This block limits how far a robot's turret can turn on its base, and 400 are needed a year. It stands in a milled pocket 67 mm long (radially), 38.2 mm wide and 10 mm deep, centred 210 mm from the turning axis, with two M12 threads in its floor, 15 mm either side of the centre; the turret's skirt turns at 170 mm radius, and its lug comes round at 25 to 41 mm above the pocket floor, reaching out to 195 mm. The lug meets an 8 mm urethane pad, 24 × 14 mm, glued to either side of the block, and the stalled drive pushes with 5 kN; after a run-in at full speed the block may be replaced.

A piece that may be sacrificed should be cheap and quick to change, so I saw it from 38.1 mm square S235 bar, 60 mm long. The bar's own width fits the 38.2 mm pocket, whose walls take the push. The length leaves 3.5 mm at each end, clear of the pocket's rounded corners, and 10 mm to the turning skirt.

Standing 38.1 mm high, the block overlaps the lug by 13 mm. The push acts about 31 mm up and the pocket wall answers at about 5 mm, so the screws hold 5 kN × 26 / 19 = 6.8 kN between them, little for two M12.

Their heads sit in counterbores 20 mm wide and 13 mm deep, below the top face. The sides stay plain, for the pads.

The part in CadQuery (millimetres):

```python
"""Stop block."""

import cadquery as cq

CLEAR = {3: 3.4, 4: 4.5, 5: 5.5, 6: 6.6, 8: 9, 10: 11, 12: 13.5}
SINK = {3: 6, 4: 8, 5: 9.5, 6: 11, 8: 14, 12: 20}

STOP_X = -210
STOP_SIZE = (60, 38.1, 38.1)
STOP_SINK = 13
STOP_SCREWS = [(STOP_X - 15, 0), (STOP_X + 15, 0)]

result = (
    cq.Workplane("XY")
    .box(*STOP_SIZE, centered=(True, True, False))
    .faces(">Z")
    .workplane()
    .pushPoints([(x - STOP_X, y) for x, y in STOP_SCREWS])
    .cboreHole(CLEAR[12], SINK[12], STOP_SINK)
)
```
